Between a simulator driver's knees a flight stick stands on this post. The post joins an 8 mm foot plate below to a 4 mm top plate above, with 96 mm between them. The foot is 80 mm long fore and aft and 44 mm wide, and two M8 nuts with 16 mm washers sit on it, 27 mm ahead of and behind the post's axis. The driver may lean on the grip with 500 N in any level direction, 340 mm above the foot. Indoor use; 600 a year.

The post has to resist 500 N x 0.34 m = 170 N·m at the foot, from any side, in the space between two nuts.

The washers leave 19 mm on either side of the axis fore and aft, and the foot's edge leaves 22 mm across. I therefore use 40 x 20 x 3 mm tube with its 40 mm side across the machine. A spanner or socket has 9 mm between post and washer. Turned the other way, the tube would run into the washers.

Fore and aft is the weaker of the tube's two axes. The modulus there is 1.8 cm³, so the stress is 94 MPa. A push about 30 degrees off that line bends the tube about both axes and loads a corner most, with 107 MPa. That is still well within S235, which yields at 235 MPa.

Both ends are sawn square at 96 mm and welded to the plates. The tube needs no holes, and the welded mount is powder coated.

The part in CadQuery (millimetres):

```python
"""Stick post, drawn lying down: X = 0 is the end on the foot plate and X points up the post; Y runs across the machine, Z fore and aft."""

import cadquery as cq

BEAM = (50, 30, 3, 4.5)
POST = (40, 20, 3, 3.5)
STRAP = 4
PLATE = 8
PIVOT_Z = 253
CHEEK_REACH = 44
SPINE_Z = PIVOT_Z + CHEEK_REACH
SPINE_TOP = SPINE_Z + BEAM[1] / 2
STICK_Z = 420

width, height, wall, radius = POST
length = STICK_Z - SPINE_TOP - PLATE - STRAP

bore = (
    cq.Workplane("YZ")
    .rect(width - 2 * wall, height - 2 * wall)
    .extrude(length)
    .edges("|X")
    .fillet(radius - wall)
)

result = (
    cq.Workplane("YZ")
    .rect(width, height)
    .extrude(length)
    .edges("|X")
    .fillet(radius)
    .cut(bore)
)
```
